This housing holds the two 62 × 14 mm ball bearings of a small lathe spindle in line, outer faces 34 mm either side of its middle, against 1.46 kN each across the axis (400 N × 197.5 mm / 54 mm) and 300 N preload plus a 400 N cut pushing inward. It lies in the 82.5 mm round saddles of two 12 mm S235 uprights, centred 29 mm either side of the middle, with a curved name plate on top; inside, a 42 mm sleeve turns between the bearings, and 61.4 mm discs turning from 35 mm outward must keep wood dust off them. A flange 41.5 mm ahead and a pulley 50 mm behind limit its length, and a 6 mm ball-ended key must pass over its front end to screw sockets 42 mm ahead and 42 mm above the axis; make 1,000 a year.

The uprights are S235, so I turn the housing from S235 tube and weld it into their saddles. Weld heat would pull finished seats out of line, so they are bored and ground to 61.99 mm after welding and stress relief.

Each seat is 20 mm deep in an 80 mm length. That puts the shoulders 20 mm from the middle, where the bearings' inner faces must lie. The 54.5 mm bore between them leaves shoulders 3.7 mm high and clears the sleeve by 6 mm. Each seat runs 6 mm past its bearing and surrounds the turning disc with a 0.3 mm gap, so no separate seal bore is needed.

The screw sockets' centres lie only 0.75 mm outside the tube's surface, so a straight key would hit it. A flat on top of the front end, 3 mm deep and 12.5 mm long, lets the ball-ended key in at about 10° of tilt. At least 6 mm of wall remains below it.

The model, in build123d:

```python
"""Housing tube, its middle at the origin: Z points ahead to the flange, X points up."""

from build123d import *

TUBE_D, TUBE_END, TUBE_EDGE = 82.5, 40, 1
TUBE_BORE = 54.5
FLAT_L, FLAT_DEPTH = 12.5, 3  # on top of the tube: lets a ball-ended key reach the chuck screws
BEARING_D = 62
BEARING_W = 14
BEARING_X = 34  # outer faces
SHOULDER_X = BEARING_X - BEARING_W
HOUSING_SEAT_D = BEARING_D - 0.01  # K7
OUT = (Align.MIN, Align.CENTER, Align.MIN)

with BuildPart() as tube:
    Cylinder(TUBE_D / 2, 2 * TUBE_END)
    chamfer(tube.edges().filter_by(GeomType.CIRCLE), TUBE_EDGE)
    Hole(TUBE_BORE / 2)
    with Locations(Pos(Z=TUBE_END), Pos(Z=-TUBE_END) * Rot(X=180)):
        CounterSinkHole(HOUSING_SEAT_D / 2, HOUSING_SEAT_D / 2 + TUBE_EDGE, TUBE_END - SHOULDER_X, 90)
    with Locations((TUBE_D / 2 - FLAT_DEPTH, 0, TUBE_END - FLAT_L)):
        Box(FLAT_DEPTH + 1, TUBE_D, FLAT_L, align=OUT, mode=Mode.SUBTRACT)

result = tube.part
```
